- Drives the fast magnetic release of a breaker pole and carries the pole's whole current, 35 A. At 203 A it must give about 2,330 ampere-turns. Loss: 2.5 W at most.
- It surrounds a sleeve 9.4 mm across. That axis, and the inner face of the steel yoke's front leg, are the datums.
- Yoke: 14 mm wide and centred on the axis, legs 34 mm apart inside, its back 7.8 mm from the axis. One coil end is soldered to the front leg's inner face; the coil may touch the yoke nowhere else with bare metal.
- Feeder strip, 14 mm wide and centred on the axis: its face lies 34.5 mm from the axis, beyond the yoke's back. The other end is welded across it, 32.3 mm behind the front leg.
- On the way there the wire runs along the case floor, 11.5 mm below the axis, through hot arc gas. Glass sleeving, 2.7 mm bore and 4 mm outside, covers it.
- 300,000 a year.

2,330 ampere-turns at 203 A takes 11.5 turns. I coil them in one layer from rectangular enamelled copper wire, 2.36 mm along the axis and 2.65 mm across it, with corners of 0.8 mm radius. A wire bender also forms both tails, so there is no joint between winding and tail. All bends are about lines parallel to the axis, so the wire needn't twist.

The yoke decides the wire. At a pitch of 2.7 mm the winding is about 33.5 mm long and just fits between legs 34 mm apart. Coiling swells the wire's inner edge to about 2.5 mm, which the pitch still clears. Round wire with as much copper is 2.7 mm thick, 2.74 mm with its enamel, and 11.5 turns of it would need 12.5 x 2.74 = 34.3 mm. The bore of 9.56 mm clears the sleeve, and the outside, 14.9 mm, stays about 0.3 mm off the yoke's back.

At 35 A the wire carries 35 / 5.7 = 6.1 A/mm². Some 490 mm of it has 1.5 milliohm, so the loss is 1.8 W with the wire at 20 °C. In a closed case the coil runs hotter: at 100 °C it loses 2.4 W, and it passes 2.5 W only at about 114 °C. Round wire of 2.5 mm would fit the yoke too, but at 100 °C it would lose 2.75 W, 0.25 W too much.

The wire measures 2.93 mm over its enamelled corners, too much for a 2.7 mm bore. I ask the sleeving's designer for a 3 mm bore in the same 4 mm outside.

The front end finishes in a 3.5 mm straight piece flat against the leg. The long tail drops to the floor, runs to the feeder and turns up across it, with 8 mm of straight wire to weld. Its bends have a 3.8 mm centre-line radius. Both ends are stripped.

CAD program (CadQuery, mm):

```python
"""Trip coil. Carries the whole current. E curve: the release opens the pole's main contact at between 5 and 6.25 times the rating.
Drawn in its place in the pole: the coil's axis runs along X at Y 55.5, Z 13.5; the front leg's inner face is at X 23.8, the case floor at Z 2"""

import cadquery as cq
from math import cos, radians, sin, tan


def polar(radius, angle, origin=(0, 0)):
    return origin[0] + radius * cos(radians(angle)), origin[1] + radius * sin(radians(angle))


POLE = 27
MID = POLE / 2
RELEASE_X, RELEASE_Y, RELEASE_THICK = 25.8, 55.5, 2
COIL_WIRE, COIL_R, COIL_PITCH, COIL_TURNS, COIL_SLANT, COIL_BEND, COIL_OUT, ENAMEL = 2.36, 6.125, 2.7, 11.5, 20, 3.8, 3.5, 0.02
COIL_DEEP, COIL_CORNER = 2.65, 0.8  # rectangular wire: COIL_WIRE along the coil's axis, COIL_DEEP across it
COIL_X = RELEASE_X - RELEASE_THICK - COIL_WIRE / 2 - COIL_PITCH * COIL_TURNS
TAIL_Y = 22.325
TAIL_Z = 4.3
TAIL_FOOT = 12
COIL_START = polar(COIL_R, COIL_SLANT - 90, (RELEASE_Y, MID))
COIL_TAIL = [(TAIL_Y, TAIL_Z + TAIL_FOOT), (TAIL_Y, TAIL_Z), (COIL_START[0] - (COIL_START[1] - TAIL_Z) / tan(radians(COIL_SLANT)), TAIL_Z), COIL_START]

tail = [cq.Vector(COIL_X, *at) for at in COIL_TAIL]
long, last = COIL_PITCH * COIL_TURNS, polar(COIL_R, COIL_SLANT + 90, (RELEASE_Y, MID))

lead = cq.Wire.makePolygon(tail).fillet(COIL_BEND)
axis = cq.Plane(origin=(COIL_X, RELEASE_Y, MID), xDir=(0, *polar(1, COIL_SLANT - 90)), normal=(1, 0, 0))
helix = cq.Wire.makeHelix(COIL_PITCH, long, COIL_R).moved(axis.location)
out = cq.Edge.makeLine(
    cq.Vector(COIL_X + long, *last),
    cq.Vector(COIL_X + long, *polar(-COIL_OUT, COIL_SLANT, last)),
)
wire = cq.Wire.assembleEdges([*lead.Edges(), *helix.Edges(), out])
section = cq.Sketch().rect(COIL_WIRE + 2 * ENAMEL, COIL_DEEP + 2 * ENAMEL).vertices().fillet(COIL_CORNER + ENAMEL)

result = (
    cq.Workplane("XY", origin=tail[0].toTuple())
    .placeSketch(section)
    .sweep(wire, isFrenet=True, transition="transformed")  # Frenet keeps the wire from twisting round the turns
)
```
